A robot's turntable is driven by a gearbox whose shaft points down and is held by the base through a sliding coupling disc. This part joins shaft and disc. Depths are below the gearbox's mounting face.
- Shaft: 12 mm, down to 25, with a 15 mm collar ending at 3.5. Key 4 mm wide, its top 7.5 from the axis, from 7.5 to 23.5 deep.
- Disc: 60 mm across, with a 17 mm bore, upper face at 22.9. A pair of dogs 7.94 wide and 60 mm over their ends rises 3.5 from it, with 0.5 chamfers along their upper edges. The disc needs 0.5 of end play, and little backlash.
- The turntable plate's underside is at 7.9, with a 20 mm hole on the axis. A ring of 66 mm bore surrounds the part.
- Torque 7.2 N m at stall, both ways.
- It is fixed from the side, before the ring is fitted.
- Greased, indoors; 300 a year.

The round form, bore and nose come from the lathe in 6061-T6; the keyway is broached and the slot milled.

The body is 60 mm across, like the disc, so the dogs bear over their whole length. An 18 mm nose rises through the plate's hole and stops on the shaft's collar. That sets the lower face 0.5 above the disc without measuring.

The slot is 8 wide and 4 deep, gauged and masked in anodising, since a coating would eat the play. Torque puts about 7.2 / 0.0385 = 187 N on each half of it, about 3.5 MPa on 21.5 x 2.5 mm. At the key it is 7.2 / 0.00675 = 1,070 N. The set screw's thread takes 3 mm out of the key's 12 mm of straight side, which leaves 9 x 1.5 mm and 79 MPa, against a yield of about 275.

An M5 set screw bears on the key, 7 mm below the body's top. Its outer 10 mm is a plain 5.5 hole, so the thread is only as long as it needs to be. The slot runs square to this screw, which would otherwise break into it.

The part in build123d (millimetres):

```python
"""Turntable hub. The coupling's upper half, hung on the gearbox's shaft; z = 0 is the body's top, 9.44 below the gearbox's mounting face, and z points up"""

from math import hypot
from build123d import *

THICK = 7.94
CLEARANCE = {2.5: 2.9, 3: 3.4, 4: 4.5, 5: 5.5}
BREAK = 0.4
OUTPUT_D = 12
OUTPUT_COLLAR = 3.5
KEY_W = 4
KEYWAY_TOP = 7.8
FOOT_H = 8
BASE_TOP = FOOT_H + THICK
RING_GAP = 19
COUPLING_D = 60
COUPLING_WEB = 4
COUPLING_PLAY = 0.5
DOG_W = 8
DOG_H = 3.5
DOG_SLOT = DOG_H + COUPLING_PLAY
DECK_UNDER = BASE_TOP + RING_GAP
DECK = DECK_UNDER + THICK
HUB_D = 40
HUB_L = 13
HUB_SCREW_Z = 7
HUB_NOSE_D = 18
TURN_HUB_TOP = BASE_TOP + COUPLING_WEB + COUPLING_PLAY + HUB_L
TURN_NOSE = DECK - OUTPUT_COLLAR - TURN_HUB_TOP


def rims(part, *circles):
    """The round edges about z at (diameter, z)."""
    found = [e for e in part.edges().filter_by(GeomType.CIRCLE) if hypot(e.arc_center.X, e.arc_center.Y) < 1e-4]
    return [e for e in found if any(abs(2 * e.radius - d) < 1e-4 and abs(e.arc_center.Z - z) < 1e-4 for d, z in circles)]


def disc(diameter, z0, z1, mode=Mode.ADD):
    with Locations((0, 0, (z0 + z1) / 2)):
        Cylinder(diameter / 2, abs(z1 - z0), mode=mode)


def bore(diameter, z0, z1):
    disc(diameter, z0, z1, Mode.SUBTRACT)


def keyway():
    """A hub's keyway on +x, and the thread for the set screw that bears on the key."""
    Box(KEYWAY_TOP, KEY_W, 2 * HUB_D, align=(Align.MIN, Align.CENTER, Align.CENTER), mode=Mode.SUBTRACT)
    with Locations(Plane((HUB_D / 2, 0, -HUB_SCREW_Z), z_dir=(1, 0, 0))):
        Hole(5 / 2, HUB_D / 2 - OUTPUT_D / 3)


with BuildPart() as part:
    disc(COUPLING_D, -HUB_L, 0)
    disc(HUB_NOSE_D, 0, TURN_NOSE)
    bore(OUTPUT_D, -HUB_L, TURN_NOSE)
    chamfer(rims(part, (COUPLING_D, -HUB_L), (COUPLING_D, 0), (HUB_NOSE_D, TURN_NOSE), (OUTPUT_D, TURN_NOSE), (OUTPUT_D, -HUB_L)), BREAK)
    keyway()
    with Locations(Plane((COUPLING_D / 2, 0, -HUB_SCREW_Z), z_dir=(1, 0, 0))):  # the set screw's way to its thread
        Hole(CLEARANCE[5] / 2, (COUPLING_D - HUB_D) / 2)
    with Locations((0, 0, DOG_SLOT / 2 - HUB_L)):
        Box(DOG_W, 2 * COUPLING_D, DOG_SLOT, mode=Mode.SUBTRACT)

result = part.part
```
